- Turning platform of a tabletop turret; carries 2.2 kg. Datum: pan axis, +X to the muzzle.
- Below centre: 28 mm bearing in a housing, four M3 at radius 20, diagonal. A 23 mm lock ring passes through.
- Stepper on top at (0, −72), shaft down: 22 mm pilot, M3 on a 31 square.
- Casters below at (0, ±130) and (±130, 0): two M3 each, 30 apart along Y.
- Column, 110 across, at (−91, 0): three M4 rods, 60 from its axis, at −58°, 62°, 182°.
- Two upright 4 mm plates, mid-planes Y ±28: 12 mm tabs at X 82 and 128, M3 at X 105.
- Electronics: M3 on 72 × 76 round (14, 113); two M3, 54 apart along X, round (14, 83).
- Below: sensor, two M3 17 apart along X round (0, 46), its lead rising behind; stop, M3 at (0, 102).
- Within a 400 mm circle. One a year.

All the neighbours bolt, tab or glue onto a plane, so a laser-cut sheet of 4 mm MDF does the whole job, and the tabs of the upright plates fit its thickness.

The loads sit in four directions from the pan axis, each with a caster beneath. I therefore cut a cross from a 360 mm disc, with arms 128 mm wide along X and 122 mm along Y. This removes more than a quarter of the disc, where nothing stands. The 128 mm arm still leaves about 9 mm of board outside the rod holes.

The centre hole is 25 mm. It clears the 23 mm lock ring, yet overlaps the 28 mm bearing by 1.5 mm all round, so the deck itself clamps the outer ring in its housing.

Tab slots are 12.2 × 4.2 mm. The stepper's pilot gets 22.4 mm. A 14 × 6 mm slot behind the sensor brings its lead up.

The part in build123d (millimetres):

```python
"""Deck. A cross cut from a disc: tower on the left arm, launcher on the right, pan motor in front, electronics behind."""

import math
from build123d import *

SHEET = 4
PLAY = 0.2  # on a tab slot's length and width, and all round the stepper's pilot
M3_HOLE = 3.4
M4_HOLE = 4.5
HALL_PITCH = 17
DISC_R = 180
WING_W, TONGUE_W = 128, 122
CASTER_R = 130
CASTER_PITCH = 30
CASTERS = [(0, -CASTER_R), (0, CASTER_R), (-CASTER_R, 0), (CASTER_R, 0)]
CASTER_SCREWS = [(x, y + side * CASTER_PITCH / 2) for x, y in CASTERS for side in (-1, 1)]
PAN_MODULE = 2
PAN_GEAR_TEETH = 56
PAN_PINION_TEETH = 16
PAN_MOTOR_Y = -PAN_MODULE * (PAN_GEAR_TEETH + PAN_PINION_TEETH) / 2
PAN_BUMPER_R = 102
HOME_R = 46
HOME_SLOT, HOME_SLOT_Y = (14, 6), 59
HOUSING_LIP_D = 25
HOUSING_SCREW_R = 20
NEMA_PITCH = 31
NEMA_PILOT = 22
PIPE_X = -91
ROD_R = 60
ROD_ANGLES = (-58, 62, 182)
TILT_X = 105
STAND_Y = 26  # inner faces
STAND_TAB = 12
STAND_TAB_X = 23
SHELF_AT = (14, 113)
BOARD_HOLES = (72, 76)
SHELF_SCREWS = [(SHELF_AT[0] + i * BOARD_HOLES[0] / 2, SHELF_AT[1] + j * BOARD_HOLES[1] / 2) for i in (-1, 1) for j in (-1, 1)]
CONVERTER_AT = (14, 83)
CONVERTER_PITCH = 54


def polar(r, angle):
    return r * math.cos(math.radians(angle)), r * math.sin(math.radians(angle))


def four(r):
    """Four places on a circle, on the diagonals."""
    return [polar(r, 45 + 90 * k) for k in range(4)]


with BuildPart() as deck:
    with BuildSketch():
        Rectangle(2 * DISC_R + 1, WING_W)
        Rectangle(TONGUE_W, 2 * DISC_R + 1)
        Circle(DISC_R, mode=Mode.INTERSECT)
        Circle(HOUSING_LIP_D / 2, mode=Mode.SUBTRACT)
        with Locations((0, PAN_MOTOR_Y)):  # NEMA 17 face
            Circle(NEMA_PILOT / 2 + PLAY, mode=Mode.SUBTRACT)
            with GridLocations(NEMA_PITCH, NEMA_PITCH, 2, 2):
                Circle(M3_HOLE / 2, mode=Mode.SUBTRACT)
        with Locations(*four(HOUSING_SCREW_R), *CASTER_SCREWS, *SHELF_SCREWS, (0, PAN_BUMPER_R)):
            Circle(M3_HOLE / 2, mode=Mode.SUBTRACT)
        for middle, pitch in (((0, HOME_R), HALL_PITCH), (CONVERTER_AT, CONVERTER_PITCH)):
            with Locations(middle), GridLocations(pitch, 0, 2, 1):
                Circle(M3_HOLE / 2, mode=Mode.SUBTRACT)
        with Locations((0, HOME_SLOT_Y)):
            SlotOverall(*HOME_SLOT, rotation=90, mode=Mode.SUBTRACT)
        with Locations((PIPE_X, 0)), Locations(*[polar(ROD_R, a) for a in ROD_ANGLES]):
            Circle(M4_HOLE / 2, mode=Mode.SUBTRACT)
        with Locations((TILT_X, 0)), GridLocations(0, 2 * STAND_Y + SHEET, 1, 2):
            Circle(M3_HOLE / 2, mode=Mode.SUBTRACT)
            with GridLocations(2 * STAND_TAB_X, 0, 2, 1):
                Rectangle(STAND_TAB + PLAY, SHEET + PLAY, mode=Mode.SUBTRACT)
    extrude(amount=SHEET)

result = deck.part
```
